- Lifts one corner of a small filming drone. It hangs under its motor and turns clockwise seen from above.
- Datum: the motor's seat, 9.6 mm across, z up.
- Pilot 1.5 mm across, 3.5 long; two M2 screws from below, 5 mm apart.
- The motor's bell fills radius 12.4 from 2.1 mm above the seat upward.
- Guard ring: about 47 mm radius at blade height.
- 3.4 N of thrust at 33,000 rpm for no more than 0.029 N m.
- Meets twigs and grass; outdoors, 0 to 40 °C.
- Need: 4,000 a year of this hand.

A blade that strikes twigs should bend before it snaps, and its thin edges must fill in the mould. Nylon 6 does both, in one shot.

Three blades reach 44.4 mm, about 2.7 mm inside the guard. Pitch is 71 mm, with the inner part held to 22.5 degrees so the wide roots stay shallow under the bell. Sections thin from 2.2 mm at the root to 0.7 at the tip, with a 0.5 mm trailing edge. Root fillets of 1 mm spread the pull into a hub 9.6 mm across and 4.4 high. Its 1.5 mm hole centres on the pilot; the two 2.1 mm screw holes pass the drive.

Nylon is flexible: at full speed the blades untwist by an estimated 2 to 4 degrees, so thrust has to be tested.

CAD program (build123d, mm):

```python
"""Propeller CW."""

import math
from build123d import *

LEAD_IN = 0.3
PILOT_D = 1.5
PROP_SCREW_PITCH = 5
PROP_PITCH, BLADES, STEEPEST, ROOT_R = 71, 3, 22.5, 1
PROP_HUB_D, PROP_HUB_H, PROP_HOLE_D, TRAILING_EDGE, CAMBER = 9.6, 4.4, 2.1, 0.5, 0.04
AEROFOIL = [(0.02, 0.39), (0.08, 0.72), (0.18, 0.94), (0.32, 1), (0.5, 0.88), (0.75, 0.53), (1, 0)]  # share of the chord, share of the thickness
BLADE_ROOT = [(3.2, 3, -3, -1.2, 2.2), (6.5, 5.9, -2.2, -0.4, 2.2), (10, 8.8, -2.2, 0.7, 1.7), (13, 10, -3.3, 1.4, 1.4)]
BLADE_OUTER = [BLADE_ROOT[-1], (17, 10.3, -1.1, 1.3, 1.2), (23, 9.3, 0, 1, 1), (30, 6.9, -0.6, 0.6, 0.85), (37, 3.7, -1.8, 0.4, 0.75), (41.5, 1.1, -2.7, 0.2, 0.7), (44.3, -1.3, -3.3, 0, 0.7)]
ON_BASE = (Align.CENTER, Align.CENTER, Align.MIN)
HANGING = (Align.CENTER, Align.CENTER, Align.MAX)


def camber_point(row, share):
    """The point of a section's camber line that lies so far from its leading edge."""
    radius, lead, trail, height, _ = row
    slope = min(PROP_PITCH / (2 * math.pi * radius), math.tan(math.radians(STEEPEST)))
    return Vector(lead - share * (lead - trail), height + (lead - trail) * share * (4 * CAMBER * (1 - share) - slope))


def blade_outline(row):
    """From the trailing edge over the back, round the nose and back along the face."""
    half = lambda share, full: Vector(0, (full * row[4] + share * (1 - full) * TRAILING_EDGE) / 2)
    back, face = [[camber_point(row, share) + side * half(share, full) for share, full in AEROFOIL] for side in (1, -1)]
    return [*back[::-1], camber_point(row, 0), *face]


def make_propeller_ccw():
    with BuildPart() as blade:
        for rows in (BLADE_ROOT, BLADE_OUTER):
            for row in rows:
                with BuildSketch(Plane.YZ.offset(row[0])):
                    with BuildLine():
                        skin = add(Edge.make_spline(blade_outline(row), parameters=[side * math.sqrt(share) for side, shares in ((-1, AEROFOIL[::-1]), (1, [(0, 0), *AEROFOIL])) for share, _ in shares]))
                        Line(skin.edge() @ 0, skin.edge() @ 1)
                    make_face()
            loft()
    with BuildPart() as propeller:
        with Locations((0, 0, PROP_HUB_H)):  # the hub is faced to its height once the roots are blended into it
            Cone(PROP_HUB_D / 2 + 0.24, PROP_HUB_D / 2 - 0.12, 3 * PROP_HUB_H, align=HANGING, rotation=(0, 0, 70))
        with PolarLocations(0, BLADES):
            add(blade.part)
        fillet(propeller.faces().filter_by(GeomType.CONE).edges().filter_by(GeomType.BSPLINE), ROOT_R)
        Cylinder(PROP_HUB_D / 2 + ROOT_R, PROP_HUB_H, align=ON_BASE, mode=Mode.SUBTRACT)
        split(bisect_by=Plane.XY.offset(-PROP_HUB_H))
        CounterSinkHole(PILOT_D / 2, PILOT_D / 2 + LEAD_IN, counter_sink_angle=90)
        with PolarLocations(PROP_SCREW_PITCH / 2, 2):
            Hole(PROP_HOLE_D / 2)
    return propeller.part


with BuildPart() as propeller:
    add(make_propeller_ccw())
    mirror(about=Plane.XZ, mode=Mode.REPLACE)

result = propeller.part
```
